The plug of an acid stopcock could be drawn out by its handle. A piece under the barrel has to prevent that. Depths are from the barrel's flat underside, which has a 10 mm bore and is 16.1 mm across.

- Plug tail (PTFE): groove 9.0 mm in diameter from 0 to 2.0 mm; lip 9.8 mm from 2.0 to 2.95 mm; then a taper to 9.0 mm at the tail's end, 4.25 mm down. The tail is hollow, 6 mm inside, so its wall gives a little.
- Hold a 50 N upward pull on the plug, with help from the stem's friction.
- Let the plug turn freely, with 0.3 mm end play at most.
- Go on from below in one push, without tools that touch the groove.
- Acid splashes; no metal. 5,000 a year.

One push from below suggests a snap ring. I turn it from PTFE rod, which stands the splashes and stretches enough to pass the lip.

An inner rib, bored 9.1 mm, sits in the groove and catches the 9.8 mm lip by 0.35 mm a side. At 50 N that face carries about 5 MPa. Some catch is lost to permanent stretch in fitting, so the hold must be tested.

The rib is 1.75 mm high in a 2.0 mm groove, which leaves 0.25 mm of play. Its upper edge opens to 9.6 mm in a 20 degree cone and rides up the tail's taper; its lower face is square, so it doesn't slip back. Below the rib, a 10.5 mm recess clears the lip.

At 16 mm outside, the ring bears on the barrel well beyond the bore. It is 4 mm high and ends flush with the tail.

The model, in build123d:

```python
"""Retaining ring. Its rib snaps into the plug's groove, and its top meets the barrel if the plug is pulled.

Z runs up from the ring's lower face. With the plug fully down and the ring resting on its lip,
the barrel's underside is at Z = 4.25.
"""

from math import radians, tan
from build123d import *

LEAD_ANGLE = 20  # of the rib's lead-in, measured from the axis


def run(d1, d2, angle=LEAD_ANGLE):
    """Length of a cone between two diameters."""
    return (d1 - d2) / 2 / tan(radians(angle))


GROOVE_W = 2
END_PLAY = 0.25
RING_D, RING_H, RING_EDGE = 16, 4, 0.5
RIB_D, RIB_MOUTH, RECESS_D = 9.1, 9.6, 10.5
RIB_H = GROOVE_W - END_PLAY
LIP_H = RING_H - RIB_H

with BuildPart() as ring:
    with BuildSketch(Plane.XZ) as section:
        Polygon((RECESS_D / 2, 0), (RING_D / 2, 0), (RING_D / 2, RING_H), (RIB_MOUTH / 2, RING_H),
                (RIB_D / 2, RING_H - run(RIB_MOUTH, RIB_D)), (RIB_D / 2, LIP_H), (RECESS_D / 2, LIP_H), align=None)
        fillet(section.vertices().group_by(Axis.X)[-1], RING_EDGE)
    revolve(axis=Axis.Z)

result = ring.part
```
